Two wrist leads, 9 and 7 mm thick, pass through the hollow drive of a robot's forearm. Your part keeps them away from the drive's input, which spins round them at 1,850 rpm, and keeps grease away from them.

Datum: the mounting face on the forearm's flange, with distances toward the elbow. The flange has a 34 mm bore, 39.5 mm deep, and four M4 threads on a 46 mm circle. Neighbouring sunk screws must stay within reach, which limits you to 62 mm diameter there. Beyond it the input's bore is 36 mm. A lip seal for a 32 mm shaft stands from 169 to 176 mm and is slid over from the free end. Keep the space past 195 mm clear.

A bought polymer bush, 26 mm outside with a flange 32 mm across and 1.5 mm thick, lines the elbow end. It goes in after the seal is on, as its flange would catch the lip. The part turns 150 degrees each way at up to 37 rpm. 300 a year.

The seal asks for a 32 mm track and the bush for a 26 mm bore, so this is a steel tube with a 3 mm wall. It runs 2 mm clear of the spinning input.

It is held at one end only. A 58 mm flange, 5 mm thick, takes the four M4 screws and leaves the sunk screws around it within reach. Liquid gasket under it stops grease that creeps through the 34 mm bore. Next to it, 10 mm of the tube is 33.9 mm in diameter and centres in the 34 mm bore. The rest is 32 mm, so it slides in easily.

The tube reaches 185 mm from the mounting face, 9 mm past the seal, and the bush still ends before 195 mm. A 20 degree taper brings the free end down to 29.2 mm, so that it opens the seal's lip without cutting it.

I turn it from C45, grind the seal's track and blacken the part. Steel takes a ground track that a lip will not soon groove.

At the flange end the leads leave over steel, and they twist against it whenever the forearm turns. An edge with only a 0.5 mm chamfer can chafe them through, so the bore's mouth there has a 3 mm radius. It opens to 32 mm, and the screws' heads begin at 39 mm.

The part in CadQuery (millimetres):

```python
"""Cable sleeve. The mounting face is z = 0; the flange lies above it, and the tube runs toward the elbow along -z."""

import math
import cadquery as cq

LEAD_IN = 0.5
CLEARANCE = {3: 3.4, 4: 4.5, 5: 5.5, 6: 6.6, 8: 9, 10: 11, 12: 13.5, 16: 17.5}

ROLL_SW_OUT = 25  # size 32
SLEEVE_SEAL = (32, 47, 7)
SLEEVE_LEAD = 1.4
SLEEVE_MOUTH = 3  # the leads twist against this edge
LEAD_ANGLE = 20
SLEEVE_BUSH = (23, 26, 11, 32, 1.5)
ROLL_SEAT_X = -218
ROLL_FLANGE_X = (-266, -284)
TUBE_SPIGOT_H = 4
SLEEVE_BORE, SLEEVE_END_X, SLEEVE_FLANGE, SLEEVE_PCD = SLEEVE_BUSH[1], -94, (58, 5), 46

ROLL_OUT_X = ROLL_SEAT_X - ROLL_SW_OUT
ROLL_FLANGE_L = ROLL_OUT_X - ROLL_FLANGE_X[1]
ROLL_FLOOR = ROLL_FLANGE_L - TUBE_SPIGOT_H - 1
SLEEVE_START = ROLL_OUT_X - ROLL_FLOOR - SLEEVE_END_X

seal_r = SLEEVE_SEAL[0] / 2
neck_r = (SLEEVE_SEAL[0] + 1.9) / 2
flange_r, flange_t = SLEEVE_FLANGE[0] / 2, SLEEVE_FLANGE[1]
bore_r = SLEEVE_BORE / 2
lead_length = SLEEVE_LEAD / math.tan(math.radians(LEAD_ANGLE))
mouth_mid = SLEEVE_MOUTH * (1 - math.sqrt(0.5))

# Half section (r, z): up the outside, then down the bore
sleeve = (
    cq.Workplane("XZ")
    .moveTo(seal_r - SLEEVE_LEAD, SLEEVE_START)
    .lineTo(seal_r, SLEEVE_START + lead_length)
    .lineTo(seal_r, -10)
    .lineTo(neck_r, -10)
    .lineTo(neck_r, 0)
    .lineTo(flange_r - LEAD_IN, 0)
    .lineTo(flange_r, LEAD_IN)
    .lineTo(flange_r, flange_t - LEAD_IN)
    .lineTo(flange_r - LEAD_IN, flange_t)
    .lineTo(bore_r + SLEEVE_MOUTH, flange_t)
    .threePointArc(
        (bore_r + mouth_mid, flange_t - mouth_mid),
        (bore_r, flange_t - SLEEVE_MOUTH),
    )
    .lineTo(bore_r, SLEEVE_START + LEAD_IN)
    .lineTo(bore_r + LEAD_IN, SLEEVE_START)
    .close()
    .revolve(360, (0, 0, 0), (0, 1, 0))
)

screws = (
    cq.Workplane("XY")
    .polarArray(SLEEVE_PCD / 2, 45, 360, 4)
    .circle(CLEARANCE[4] / 2)
    .extrude(flange_t)
)

result = sleeve.cut(screws)
```
